- Covers power supplies and controller above a robot's shoulder.
- Datum: shoulder axis, y rearward, and the cover's lower edge as height 0. The swinging arm's top is 11 mm lower.
- It rests on a metal roof panel at 187.5, with M4 nuts at y -42 and 40, ±51. The frame has M4 threads at y 124, height 26, in two lugs that stand on it, with their outer faces 61.2 mm to each side. From y 96 rearward the frame is a block 66 mm to each side, up to height 18; in front of that it reaches 60.5 mm to each side and y -58.5, up to the same height.
- The panel's conduit and lamp, within 42 mm each side and from y -23 rearward, must stay open, as must its slope and back. Two screw heads on the panel at ±32, y -32, 2.7 mm high, need room too.
- Six status lamps shine forward: at x -13 and 0, height 174, and x -13, 0, 13 and 26, height 162.
- The folded outer arm passes close by: stay within 66 mm to each side and 64 mm in front.
- A fan blows in 4 l/s, which must get out. Mains parts inside. 3,000 a year.

The cover has to be light, insulating and slow to burn beside mains parts, with many small openings. That points to moulded ABS V0; at 3,000 a year the mould replaces cutting each vent in a formed sheet.

It is a hood with a front, two sides and a roof rim, open below and behind. A wide slot in the roof, 44 mm to each side, leaves the panel's conduit, lamp and slope free, so the cover lifts off without unplugging anything behind it.

Walls are 2.5 mm. The sides draw in by 0.6°, about 2 mm over their 190 mm height, to release from the mould. At the lower edge it is 128 mm wide. The frame's block is wider, so from just in front of it rearward the sides are cut away up to height 19.5.

Each side has 25 vents of 6.5 x 6 mm in two rows near the top, where the warm air collects: about 1,920 mm² in all. Slides in the mould form them, as well as the six 3.5 mm lamp holes. Four screws hold the roof and two the sides.

CAD program (build123d, mm):

```python
"""Upper cover. Heights count from the robot's mounting face, 262 mm below the cover's lower edge."""

import math
from build123d import *

CLEARANCE = {3: 3.4, 4: 4.5, 5: 5.5, 6: 6.6, 8: 9, 10: 11}  # ISO 273 medium


def grid(xs, ys):
    return [(x, y) for x in xs for y in ys]


def both(size, about=0):
    return (about - size, about + size)


ROOT_R = 1.5
HOUSING_HALF, HOUSING_FRONT, HOUSING_BOTTOM, HOUSING_TOP = 64, -62, 262, 452
HOUSING_BROW, HOUSING_EAVE, HOUSING_REAR = 66, (144, 404), 152
HOUSING_DRAFT, HOUSING_CORNER, HOUSING_EDGE, COVER_WALL = 0.6, 4, 1.5, 2.5
COVER_FILLET = 1.5
BROW_BLEND, HOUSING_NOTCH, REAR_SLOT, REAR_SLOTS = 14, (20, 2), (2.5, 6), grid([140.5], (368, 384))
HOUSING_SLOT = (44, -40)  # half width and front of the opening over the panel
VENT_SIZE, VENT_PITCH, VENT_START, VENT_ROWS = (6.5, 6), 10, -43, ((434, 12), (424, 13))
LAMP_PITCH, LAMP_ROWS, LAMP_HOLE = 13, ((436, 2), (424, 4)), 3.5
STATUS_LAMPS = [((k - 1) * LAMP_PITCH, z) for z, count in LAMP_ROWS for k in range(count)]
HOUSING_SCREWS, HOUSING_SIDE_SCREW = grid(both(51), (-42, 40)), (124, 288)
BLOCK_FRONT = 96
TRAY_TOP = 280
PANEL_TOP = HOUSING_TOP - COVER_WALL


def round_sketch(d, spots=((0, 0),)):
    with BuildSketch() as sketch:
        with Locations(*spots):
            Circle(d / 2)
    return sketch.sketch


def box_sketch(x0, x1, y0, y1, radius=0):
    with BuildSketch() as sketch:
        with Locations(((x0 + x1) / 2, (y0 + y1) / 2)):
            Rectangle(abs(x1 - x0), abs(y1 - y0))
        if radius:
            fillet(sketch.vertices(), radius)
    return sketch.sketch


def window_sketch(width, height, spots=((0, 0),), radius=0):
    with BuildSketch() as sketch:
        with Locations(*spots):
            Rectangle(width, height)
        if radius:
            fillet(sketch.vertices(), radius)
    return sketch.sketch


def polygon_sketch(points):
    area = sum(a[0] * b[1] - b[0] * a[1] for a, b in zip(points, [*points[1:], points[0]]))
    with BuildSketch() as sketch:
        Polygon(*(points if area > 0 else points[::-1]), align=None)
    return sketch.sketch


def pad(sketch, start, end, draft=0, plane=Plane.XY, mode=Mode.ADD):
    """Extrudes a sketch from one level of the plane to another; with draft it narrows on the way."""
    faces = [plane.offset(start) * face for face in sketch.faces()]
    way = plane.z_dir * math.copysign(1, end - start)
    faces = [face if face.normal_at().dot(way) > 0 else -face for face in faces]
    return extrude(faces, abs(end - start), dir=way, taper=draft, mode=mode)


def pocket(sketch, start, end, draft=0, plane=Plane.XY):
    return pad(sketch, start, end, draft, plane, Mode.SUBTRACT)


def sharp_edges(part, inside=True):
    """The edges at which a solid's faces meet in an inside corner, or else in an outside one."""
    sides = {}
    for face in part.faces():
        for edge in face.edges():
            sides.setdefault(edge, []).append(face.normal_at(edge.position_at(0.5)))
    turns = {edge: normals[0].cross(normals[-1]).dot(edge.tangent_at(0.5)) for edge, normals in sides.items()}
    return [edge for edge, turn in turns.items() if (-turn if inside else turn) > 0.2]


def housing_body(wall):
    """The upper cover's outside, or with a wall its room, which is open below and at the rear."""
    eave_y, eave_z = HOUSING_EAVE
    fall = (HOUSING_TOP - eave_z) / (eave_y - HOUSING_BROW)
    under = wall * math.hypot(1, fall)
    with BuildPart() as body:
        plan = box_sketch(*both(HOUSING_HALF - wall), HOUSING_FRONT + wall, HOUSING_REAR + 20, HOUSING_CORNER + 2 - wall)
        pad(plan, HOUSING_BOTTOM, HOUSING_TOP - wall, HOUSING_DRAFT)
        slope = [(y, HOUSING_TOP - under - (y - HOUSING_BROW) * fall) for y in (HOUSING_BROW - 10, HOUSING_REAR + 30)]
        pocket(polygon_sketch([*slope, (slope[1][0], slope[0][1])]), -80, 80, plane=Plane.YZ)
        back = [(HOUSING_REAR, HOUSING_BOTTOM), (2 * eave_y - HOUSING_REAR, 2 * eave_z - HOUSING_BOTTOM)]
        pocket(polygon_sketch([*back, (200, back[1][1]), (200, HOUSING_BOTTOM)]), -80, 80, plane=Plane.YZ)
        brow, eave = (body.edges().filter_by(Axis.X).sort_by_distance((0, *corner))[0] for corner in ((HOUSING_BROW, HOUSING_TOP), HOUSING_EAVE))
        if wall:
            fillet(brow, BROW_BLEND - wall)
            fillet([e for e in sharp_edges(body.part, inside=False) if e.center().Z > eave_z], COVER_FILLET)
        else:
            fillet([brow, eave], BROW_BLEND)
            fillet([e for e in sharp_edges(body.part, inside=False) if e.center().Z > HOUSING_BOTTOM + 1], HOUSING_EDGE)
    return body.part


def housing_side_holes():
    vents = [(VENT_START + k * VENT_PITCH, z) for z, count in VENT_ROWS for k in range(count)]
    with BuildSketch() as holes:
        add(window_sketch(*VENT_SIZE, vents, 0.8))
        add(window_sketch(*REAR_SLOT, REAR_SLOTS, 0.8))
        add(round_sketch(CLEARANCE[4] + 0.5, [HOUSING_SIDE_SCREW]))
    return holes.sketch


def housing_top_holes():
    half, front = HOUSING_SLOT
    with BuildPart() as holes:
        pad(box_sketch(-half - 1, half + 1, front - 1, 200, 6), HOUSING_EAVE[1] - 10, HOUSING_TOP + 1, 1)
        pad(round_sketch(CLEARANCE[4] + 0.5, HOUSING_SCREWS), PANEL_TOP - 1, HOUSING_TOP + 1)
    return holes.part


def upper_cover_shell():
    with BuildPart() as cover:
        add(housing_body(0))
        add(housing_body(COVER_WALL), mode=Mode.SUBTRACT)
        add(housing_top_holes(), mode=Mode.SUBTRACT)
        pocket(box_sketch(-80, 80, BLOCK_FRONT - 1.5, 200), HOUSING_BOTTOM, TRAY_TOP + ROOT_R, 3)  # clears the frame's block
        pocket(window_sketch(HOUSING_NOTCH[0], 10, [(0, HOUSING_FRONT)]), HOUSING_BOTTOM, HOUSING_BOTTOM + HOUSING_NOTCH[1], 10)
    return cover.part


with BuildPart() as cover:
    add(upper_cover_shell())
    pocket(housing_side_holes(), -80, 80, plane=Plane.YZ)
    pocket(round_sketch(LAMP_HOLE, STATUS_LAMPS), -HOUSING_FRONT - 8, -HOUSING_FRONT, plane=Plane.XZ)

result = cover.part
```
